Our pneumatic gripper doesn't fit the robot's tool face, so something has to go between them. 1,500 a year.

Robot side, taken as zero: ISO 9409-1-100-6-M8, with a 63 mm pilot 6 mm deep, six M8 on 50 mm radius starting on the x axis, and an 8 mm pin at y = 50. Gripper side: a flat back with a round pot, 56 mm across and 15 long, that sticks out towards the robot. Four M8 screws come through the gripper on 80 mm along x by 62 along y and reach 12 mm out of its back, and its back has a slot for an 8 mm dowel at y = -52.

Load and gripper tilt the joint with up to 720 N m and twist it with 410. Every gram counts against the payload, and so does every millimetre of length. Wash spray reaches it.

The pot sets the thickness. It needs a pocket 56 mm across and 16 deep, and a disc of 22 mm leaves 6 mm of floor behind that, to which the spigot adds 5. The pocket also centres the gripper, so the pot takes up no extra length.

Its weight counts as payload, so it's 6061-T6, turned from bar and then drilled and tapped on the mill. Bare, it would corrode where wash spray creeps in between it and the steel of tool flange and screws, so it's anodised all over, 15 µm thick. Half of that grows outwards, so the spigot is turned 0.015 mm under size, pocket and dowel hole are cut 0.015 mm over, and the film brings them to size. The disc is 128 mm across: the six screw heads sit in 14 mm counterbores, which then keep 7 mm of wall outside them. The counterbores are 8.5 mm deep for heads 8 mm high: at 8 mm, one that comes out 0.2 mm shallow would leave its head proud, and that would hold the gripper off the disc.

The gripper's four threads are 16 mm deep, and its screws fill 12 of that, one and a half times their diameter. In 6061-T6 that strips at nearly 40 kN, and an M8 screw of class 8.8 breaks at 29. On the robot side a 5 mm spigot does the centring; the pin only sets the angle, so it gets a slot and the two can't fight. A 20 mm hole runs through the middle.

The model, in build123d:

```python
"""Gripper adapter. z points to the gripper; the robot's tool face, the brief's zero, is at z = 175, and the gripper's back at 197."""

import math
from collections import namedtuple
from types import SimpleNamespace as Sizes
from build123d import *

def polar(radius, angle, centre=(0, 0)):
    return (centre[0] + radius * math.cos(math.radians(angle)), centre[1] + radius * math.sin(math.radians(angle)))


def ring(radius, count, start=0, centre=(0, 0)):
    return [polar(radius, start + 360 * k / count, centre) for k in range(count)]


def grid(us, vs):
    return [(u, v) for u in us for v in vs]


def oblong(u0, u1, v0, v1, r):
    return [(u0, v0, r), (u1, v0, r), (u1, v1, r), (u0, v1, r)]


Flat = namedtuple("Flat", "way level corners rise", defaults=[10])
Seat = namedtuple("Seat", "way top floor d points lead", defaults=[[(0, 0)], 0])  # with a lead-in it is an H7 fit
Holes = namedtuple("Holes", "way level points d depth kind head pitch", defaults=["through", None, None])
Undercut = namedtuple("Undercut", "way level width d points orbit", defaults=[[], 0])  # bolt seats behind a flange
Round = namedtuple("Round", "outer inner edge groove", defaults=[[], 0.5, None])  # steps and groove: (diameter, from, to); edge: chamfer
PITCH = {3: 0.5, 4: 0.7, 5: 0.8, 6: 1, 8: 1.25, 10: 1.5, 12: 1.75, 16: 2}
KEY = {12: (4, 4, 2.5, 1.8), 14: (5, 5, 3, 2.3), 22: (6, 6, 3.5, 2.8), 25: (5, 5, 3, 2.3), 32: (10, 8, 5, 3.3), 35: (5, 5, 3, 2.3)}  # DIN 6885: width, height, depth in shaft, in hub; the hollow shafts take 5 x 5
PLAY = 0.04
DRILL_POINT = math.tan(math.radians(20))
HAND_LENGTH = 175
BACKLASH = 0.06  # of the module, on each gear
TOOL_BOLTS, TOOL_PIN = ring(50, 6), (0, 50)
GRIPPER = Sizes(back=197, front=253, half_width=50, half_height=90, jaw=64, jaw_front=287, stroke=20, bolts=grid((-40, 40), (-31, 31)), bolt_seat=215,
                ports=grid((234,), (-46, 46)), screws=grid((240,), (-12, 12)), covers=grid((237,), (-73, 73)), grooves=(206, 216), dowel=(0, -52), pot=(56, 15))  # the closing spring's pot is also the pilot
ADAPTER_FLOOR = GRIPPER.back - GRIPPER.pot[1] - 1
ADAPTER = Round([(63 - PLAY, 170, HAND_LENGTH), (128, HAND_LENGTH, GRIPPER.back)], [(20, 170, ADAPTER_FLOOR), (GRIPPER.pot[0], ADAPTER_FLOOR, GRIPPER.back)], 1)  # sizes are those after anodising
ADAPTER_CUTS = [Holes("+Z", GRIPPER.back, TOOL_BOLTS, 9, 22, head=(14, 8.5)), Holes("+Z", GRIPPER.back, GRIPPER.bolts, 8, 16, "tap"), Holes("+Z", GRIPPER.back, [GRIPPER.dowel], 8, 10, "ream"),
                Flat("+Z", HAND_LENGTH - 0.5, oblong(-4 - PLAY, 4 + PLAY, TOOL_PIN[1] - 5, TOOL_PIN[1] + 5, 4), 23)]  # the pin only clocks it, so it has a slot
FLOOR = Location()
WAYS = {"+X": (1, 0, 0), "-X": (-1, 0, 0), "+Y": (0, 1, 0), "-Y": (0, -1, 0), "+Z": (0, 0, 1), "-Z": (0, 0, -1)}
CUT = Mode.SUBTRACT


def point(axis, level, u=0, v=0):
    return Vector({"X": (level, u, v), "Y": (u, level, v), "Z": (u, v, level)}[axis[-1]])


def at(way, level, u=0, v=0, turn=0):
    """A place whose z looks along way."""
    return Location(Plane(point(way, level, u, v), x_dir=(0, 1, 0) if way[1] == "X" else (1, 0, 0), z_dir=WAYS[way])) * Rot(0, 0, turn)


def spots(way, level, points):
    return [at(way, level, *p) for p in points]


def rounded(corners, inset=0, least=1):
    """Start, middle and end of the arc at each corner (u, v, radius) of a polygon, drawn inset further in."""
    pts = [Vector(c[0], c[1]) for c in corners]
    sense = math.copysign(1, sum(a.cross(b).Z for a, b in zip(pts, pts[1:] + pts[:1])))
    arcs = []
    for k, corner in enumerate(corners):
        a, b = (pts[k] - pts[k - 1]).normalized(), (pts[(k + 1) % len(pts)] - pts[k]).normalized()
        na, nb = Vector(-a.Y, a.X) * sense, Vector(-b.Y, b.X) * sense
        tip, bend = pts[k] + (na + nb) * (inset / (1 + na.dot(nb))), math.atan2(a.cross(b).Z, a.dot(b))
        if len(corner) < 3 or not corner[2]:
            arcs.append([tip])
            continue
        r = max(corner[2] - inset * math.copysign(1, bend * sense), least)
        reach = r * math.tan(abs(bend) / 2)
        arcs.append([tip - a * reach, tip + (b - a).normalized() * (r / math.cos(bend / 2) - r), tip + b * reach])
    return arcs


def sketch(axis, level, corners, inset=0):
    arcs = [[point(axis, level, p.X, p.Y) for p in arc] for arc in rounded(corners, inset)]
    edges = []
    for arc, following in zip(arcs, arcs[1:] + arcs[:1]):
        edges += [Edge.make_three_point_arc(*arc)] if len(arc) == 3 else []
        edges.append(Edge.make_line(arc[-1], following[0]))
    return Face(Wire(edges))


def prism(axis, start, end, corners, mode=Mode.ADD, inset=0):
    return extrude(sketch(axis, start, corners, inset), end - start, dir=point(axis, 1), mode=mode)


def turned(axis, profile, centre=(0, 0), mode=Mode.ADD):
    """A profile of (radius, level, corner radius) revolved about an axis."""
    place = at("+" + axis, 0, *centre)
    return revolve(place * sketch("Y", 0, profile), Axis(place.position, point(axis, 1)), mode=mode)


def side(steps, edge, outward):
    """(radius, level) along one side of a stepped round piece, with its outer corners chamfered."""
    line = []
    for k, (d, start, end) in enumerate(steps):
        r = d / 2
        for level, along, other in ((start, 1, k - 1), (end, -1, k + 1)):
            rise = (r - steps[other][0] / 2) * outward if 0 <= other < len(steps) else math.inf
            line += [(r - outward * edge, level), (r, level + along * edge)][::along] if r and rise > 1.2 * edge else [(r, level)]
    return line


def groove(d, start, end):
    turned("Z", oblong(d / 2, d, start, end, 0), mode=CUT)


def stepped(piece):
    inner = piece.inner or [(0, piece.outer[0][1], piece.outer[-1][2])]
    turned("Z", side(piece.outer, piece.edge, 1) + side(inner, piece.edge, -1)[::-1])
    if piece.groove:
        groove(*piece.groove)


def hole_profile(holes):
    r, depth = holes.d / 2, holes.depth
    top = [(0, 10), (holes.head[0] / 2, 10), (holes.head[0] / 2, -holes.head[1]), (r, -holes.head[1])] if holes.head else [(0, 0.5), (r, 0.5)]
    if "through" in holes.kind:
        return top + [(r, -depth - 0.5), (0, -depth - 0.5)]
    if "jig" in holes.kind:
        return top + [(r, -depth), (0, -depth - 0.6 * r)]
    pitch = holes.pitch or PITCH[holes.d]
    core, drilled = (r - pitch / 2, depth + 2 * pitch) if holes.kind == "tap" else (r - 0.1, depth + 1)
    return top + [(r, -depth), (core, -depth), (core, -drilled), (0, -drilled - core * DRILL_POINT)]


def revolved(profile):
    return Solid.revolve(sketch("Y", 0, profile), 360, Axis.Z)


def cutters(cut):
    """The solids that a machined feature takes away."""
    up = Vector(WAYS[cut.way])
    if isinstance(cut, Flat):
        return [Solid.extrude(sketch(cut.way, cut.level, cut.corners), up * cut.rise)]
    if isinstance(cut, Seat):
        r, h = cut.d / 2, abs(cut.top - cut.floor)
        mouth = [(r, h - cut.lead), (r + cut.lead, h)] if cut.lead else [(r, h)]
        return [place * revolved([(0, 0), (r, 0), *mouth, (0, h)]) for place in spots(cut.way, cut.floor, cut.points)]
    if isinstance(cut, Undercut):
        disc = revolved(oblong(max(cut.orbit - cut.d / 2, 0), cut.orbit + cut.d / 2, -cut.width, 0, 0))
        return [place * disc for place in spots(cut.way, cut.level, cut.points or [(0, 0)])]
    return [place * revolved(hole_profile(cut)) for place in spots(cut.way, cut.level, cut.points)]


def machine(cuts, frame=FLOOR):
    """Faces, seats and holes, in their order."""
    for cut in cuts:
        add([frame * tool for tool in cutters(cut)], mode=CUT)


def key_slot(way):
    """The outline of a parallel key along z."""
    width = KEY[way.shaft][0]
    return oblong(-width / 2, width / 2, way.start, way.start + way.length, width / 2 - 0.01)


def shaft_keyway(way):
    prism("X", way.shaft / 2 - KEY[way.shaft][2], way.shaft, key_slot(way), CUT)


def half_tooth(module, teeth, radius, backlash=BACKLASH, spiral=0):
    """Half the angle of a 20 degree involute tooth at a radius."""
    pressure = math.atan(math.tan(math.radians(20)) / math.cos(math.radians(spiral)))
    there = math.acos(min(module * teeth / 2 * math.cos(pressure) / radius, 1))
    return math.degrees((math.pi / 2 - backlash) / teeth + math.tan(pressure) - pressure - math.tan(there) + there)


def spur_teeth(module, teeth, start, end):
    """Cuts the gaps of a spur gear, with a tooth on +x."""
    pitch = module * teeth / 2
    root, rim = pitch - 1.25 * module, pitch + 1.1 * module
    foot = max(pitch * math.cos(math.radians(20)), root + 0.3 * module)
    flank = [(r, 180 / teeth - half_tooth(module, teeth, r)) for r in (foot, (foot + rim) / 2, rim)]
    floor = (root, flank[0][1] - math.degrees(0.2 * module / root))
    left, right = ([Vector(*polar(r, s * a), start) for r, a in [floor, *flank]] for s in (1, -1))
    gap = Face(Wire([Edge.make_line(right[0], left[0]), Edge.make_line(*left[:2]), Edge.make_three_point_arc(*left[1:]), Edge.make_line(left[3], right[3]),
                     Edge.make_three_point_arc(*right[:0:-1]), Edge.make_line(right[1], right[0])]))
    extrude([Rot(0, 0, (k + 0.5) * 360 / teeth) * gap for k in range(teeth)], end - start, dir=(0, 0, 1), mode=CUT)


steps = ADAPTER
keyways = ()
cuts = ADAPTER_CUTS
spline = None

with BuildPart() as piece:
    stepped(steps)
    for way in keyways:
        shaft_keyway(way)
    if spline:
        spur_teeth(*spline)
    machine(cuts)

result = piece.part
```
